- Spins liquid into droplets under a crop-spraying drone.
- Datum: the lower end of the motor's shaft, heights upward.
- Shaft: 8 mm, with a flat 3 mm from its axis over the last 14 mm, and an M3 thread in its end.
- Above: the motor's housing ends at 16 mm. A fixed tube delivers the liquid at 12 mm height, 14 mm from the axis.
- Speed: up to 14,000 rpm. The motor gives 0.08 N m lasting, 0.2 N m peak.
- Flow: up to 7 litres a minute, at whatever speed the motor can then hold. Drops should leave at over 50 m/s at top speed.
- Must come off in the field for cleaning.
- Pesticide and suspended powders; 80,000 a year.

Drop speed sets the diameter: 78 mm at 14,000 rpm gives 57 m/s at the rim. In glass-filled nylon the plate's spin stress is about ρv² = 1,360 × 57² = 4.4 MPa. Each tooth is flung outward with 5.5 N, 2.9 mm above its root, which bends the root's 3.1 mm³ section with 5.1 MPa. Both are small for this nylon, so a light moulding will do, and a light disc asks less balancing.

The plate is a shallow bowl, about 2 mm thick, that rises 3 mm to the rim. Liquid lands 14 mm from the axis on smooth floor. Twelve ribs, from 20 to 33 mm radius, then bring it up to speed, and 24 teeth standing 6 mm above the rim split the film.

A D-shaped bore takes the torque on the shaft's flat. One M3 screw from below clamps the 2.5 mm floor, its head sunk in a skirt, so cleaning takes one key. The hub stops 3 mm short of the housing.

At 7 litres a minute full speed would need 0.26 N m, more than the motor has. Full flow therefore means a slower disc and coarser drops.

The model, in build123d:

```python
"""Atomizer disc. A shallow bowl with radial ribs and a ring of teeth. z points up the shaft, whose lower end is at z = -394."""

from math import acos, radians, sin, tan
from build123d import *

DISC_D = 78
DISC_Z = -390
CUT = Mode.SUBTRACT
X, Y, Z = Vector(1, 0, 0), Vector(0, 1, 0), Vector(0, 0, 1)


def slope(angle):
    return tan(radians(angle))


def rounded_path(corners, radii, closed=True):
    """Lines through the corners, joined by arcs."""
    ends, edges = [], []
    for k, (corner, radius) in enumerate(zip(corners, radii)):
        if not radius:
            ends.append((corner, None, corner))
            continue
        back, on = (corners[k - 1] - corner).normalized(), (corners[(k + 1) % len(corners)] - corner).normalized()
        half = acos(back.dot(on)) / 2
        ends.append((corner + back * (radius / tan(half)), corner + (back + on).normalized() * (radius / sin(half) - radius), corner + on * (radius / tan(half))))
    for k, (start, middle, stop) in enumerate(ends):
        if (closed or k) and (start - ends[k - 1][2]).length > 1e-6:
            edges.append(Edge.make_line(ends[k - 1][2], start))
        if middle is not None:
            edges.append(Edge.make_three_point_arc(start, middle, stop))
    return Wire(edges)


def sketch(points):
    """A face in the XY plane through corners (x, y) or (x, y, radius)."""
    if sum(a[0] * b[1] - b[0] * a[1] for a, b in zip(points, [*points[1:], points[0]])) < 0:
        points = points[::-1]
    return Face(rounded_path([Vector(*p[:2]) for p in points], [p[2] if len(p) > 2 else 0 for p in points]))


def oblong(width, height, radius=0, x=0, y=0):
    return [(x + i * width / 2, y + j * height / 2, radius) for i, j in ((-1, -1), (1, -1), (1, 1), (-1, 1))]


def prism(points, start, stop, draft=0, along="z", at=Location()):
    """The outline drawn from start to stop, narrowing by the draft. Its corners are (x, y) along z, (x, z) along y and (y, z) along x."""
    first, second, axis = {"z": (X, Y, Z), "y": (X, Z, Y), "x": (Y, Z, X)}[along]
    plane = Plane(axis * start, x_dir=first, z_dir=axis * (stop - start))
    face, rise = sketch([(p[0], p[1] * round(plane.y_dir.dot(second)), *p[2:]) for p in points]), Z * abs(stop - start)
    return at * plane.location * (Solid.extrude_taper(face, rise, draft) if draft else Solid.extrude(face, rise))


def pad(*sizes, mode=Mode.ADD, **how):
    add(prism(*sizes, **how), mode=mode)


def round_body(profile, at=Location(), arc=360):
    """The profile (radius, z) turned about z."""
    return at * Solid.revolve(Plane.XZ * sketch(profile), arc, Axis.Z)


def turn(profile, at=Location(), mode=Mode.ADD):
    add(round_body(profile, at), mode=mode)


def rod(at, along, diameter, length, draft=0):
    plane = Plane(tuple(at), z_dir=along)
    return Solid.make_cone(diameter / 2, diameter / 2 - length * slope(draft), length, plane) if draft else Solid.make_cylinder(diameter / 2, length, plane)


def holes(places, along, diameter, length, draft=0):
    add([rod(at, along, diameter, length, draft) for at in places], mode=CUT)


rim = DISC_D / 2
with BuildPart() as part:
    turn([(0, -381), (6.2, -381), (6.5, DISC_Z - 1), (rim - 0.1, DISC_Z + 2), (rim, DISC_Z), (11, DISC_Z - 3), (9, -402), (6.5, -402), (6, -396.5), (0, -396.5)])
    for k in range(12):
        pad(oblong(13, 1.4, 0, 26.5), DISC_Z - 0.3, DISC_Z + 4, 2, at=Rot(0, 0, 30 * k))
    for k in range(24):
        pad(oblong(2, 5, 0, rim - 1.8), DISC_Z + 1, DISC_Z + 8, 2, at=Rot(0, 0, 15 * k + 7.5))
    add(rod((0, 0, -394), Z, 8, 14, -0.6) - prism(oblong(4, 10, 0, 5), -394, -379, 0.6), mode=CUT)
    holes([(0, 0, -398)], Z, 3.4, 5)

result = part.part
```
